Each grapple has two cylinders, and each needs a head that guides and seals its rod: 80 a year. Datum: the barrel's mouth.

- Barrel: 120 mm bore, 150 mm outside. The last 36 mm may be opened to 130 mm.
- Rod: 70 mm, chromed.
- The piston's full stroke ends 99 mm inside the mouth, and the gland is its stop.
- The rod-side oil port, 12 mm, enters the bore 87 mm inside the mouth and must stay open.
- Outside, there is room up to 25 mm from the mouth.

Pressure is 350 bar. If a jaw overruns, the piston lands with 396 kN. The rod works in grit and wet, and sees side load when the jaw is knocked. The seals must be changeable in a workshop.

The gland must come out for new seals, so it screws in: M130 x 2 over 30 mm, under a 150 mm rim. Counting half of the 24.5 mm of full thread as metal, 396 kN gives 396,000 / (π × 129 × 24.5 / 2) = 80 MPa. Ductile iron carries that and machines cleanly. Bore, grooves and thread are turned in one chucking, so they run true.

It reaches 99 mm in, to stop the piston. The first 28 mm are a nose of only 98 mm, which leaves an 11 mm ring of space in front of the port.

The rod runs in two guide bands, each 25 mm wide, and the iron is bored to 70.4 mm to stay clear of it. Behind them follow a buffer seal, the rod seal and a wiper, whose lip stands out through a 75.5 mm mouth and pushes grit away. An O-ring groove outside, with room for a back-up ring, seals the bore ahead of the thread. Four 8 mm holes in the rim take a pin spanner.

The part in FreeCAD (millimetres):

```python
"""Gland. z runs outward from the end that the piston meets; the barrel's mouth is at z = 99."""

from math import cos, radians, sin, tan
import FreeCAD as App
import Part
from FreeCAD import Vector


def polar(radius, angle):
    return Vector(radius * cos(radians(angle)), radius * sin(radians(angle)), 0)


RUN = 0.1  # running clearance, off the shaft
EDGE = 1  # lead-in chamfer
DRILL_POINT = 118
BORE = 120
BARREL_D = 150
ROD_D = 70
STROKE = 170
BASE_SPIGOT = 8
BARREL_L = 372
GLAND_THREAD = 130
FINE_PITCH = 2
GLAND_THREAD_L = 30
PISTON_L = 95
BAND_T = 1.5
SPANNER_D, SPANNER_DEPTH, GLAND_SPANNER_R = 8, 10, 56
GLAND_IN = BARREL_L - BASE_SPIGOT - PISTON_L - STROKE  # what reaches into the tube
GLAND_NOSE_D, GLAND_NOSE_L, GLAND_RIM, GLAND_BORE = 98, 28, 20, 70.4
GUIDE_W, GUIDE_Z = 25, (8, 39)  # the rod runs in two bands, clear of the iron
GLAND_ORING, BUFFER_SEAL, ROD_SEAL = (113.6, 6.4, 40), (85.1, 6.3, 70), (85, 12.5, 84)  # grooves to ISO 3601, ISO 7425-2 and ISO 5597
WIPER_D, WIPER_W, WIPER_H, WIPER_MOUTH = 78, 5, 8, 75.5  # housing to ISO 6195 A: the lip stands out through the mouth


def drilled(d, depth, place):
    """A blind hole from the given place, against z, with the drill's point."""
    down = Vector(0, 0, -1)
    hole = Part.makeCylinder(d / 2, depth, place, down)
    point = Part.makeCone(d / 2, 0, d / 2 / tan(radians(DRILL_POINT / 2)), place + down * depth, down)
    return hole.fuse(point)


def section(points):
    """Half the section of a round piece, from its (diameter, z) corners."""
    corners = [Vector(d / 2, 0, z) for d, z in points]
    return Part.Face(Part.makePolygon(corners + corners[:1]))


def band(inner, outer, start, width):
    return section([(inner, start), (outer, start), (outer, start + width), (inner, start + width)])


def turned(half):
    return half.revolve(Vector(0, 0, 0), Vector(0, 0, 1), 360)


def square(pcd, turn=45):
    return [polar(pcd / 2, turn + 90 * k) for k in range(4)]


def threaded_end(d, pitch, length, z=0, way=-1):
    """Corners of a male thread from its chamfered tip to the shoulder at z, with a relief of two pitches."""
    root = d - 1.5 * pitch
    return [(root, z + way * length), (d, z + way * (length - 0.75 * pitch)), (d, z + way * 2 * pitch), (root, z + way * 2 * pitch), (root, z)]


def gland_profile():
    d, thread = BORE - RUN, threaded_end(GLAND_THREAD, FINE_PITCH, GLAND_THREAD_L, GLAND_IN)
    return [(GLAND_NOSE_D - 2 * EDGE, 0), (GLAND_NOSE_D, EDGE), (GLAND_NOSE_D, GLAND_NOSE_L), (d - 2, GLAND_NOSE_L), (d, GLAND_NOSE_L + 3),
            (d, thread[0][1]), *thread, (BARREL_D, GLAND_IN), (BARREL_D, GLAND_IN + GLAND_RIM - 2), (BARREL_D - 4, GLAND_IN + GLAND_RIM)]


GLAND_L = GLAND_IN + GLAND_RIM
WIPER_Z = GLAND_L - WIPER_H
GLAND_GROOVES = {"first guide band": (ROD_D + 2 * BAND_T, GUIDE_W, GUIDE_Z[0]), "second guide band": (ROD_D + 2 * BAND_T, GUIDE_W, GUIDE_Z[1]),
                 "buffer seal": BUFFER_SEAL, "rod seal": ROD_SEAL, "wiper": (WIPER_D, WIPER_W, WIPER_Z)}

gland = turned(section([(GLAND_BORE, 0), *gland_profile(), (WIPER_MOUTH, GLAND_L), (WIPER_MOUTH, WIPER_Z), (GLAND_BORE, WIPER_Z)]))
gland = gland.cut(turned(band(GLAND_ORING[0], BORE, GLAND_ORING[2], GLAND_ORING[1])))
for d, width, z in GLAND_GROOVES.values():
    gland = gland.cut(turned(band(ROD_D, d, z, width)))
for p in square(2 * GLAND_SPANNER_R):
    gland = gland.cut(drilled(SPANNER_D, SPANNER_DEPTH, p + Vector(0, 0, GLAND_L)))

result = gland.removeSplitter()
Part.show(result)
```
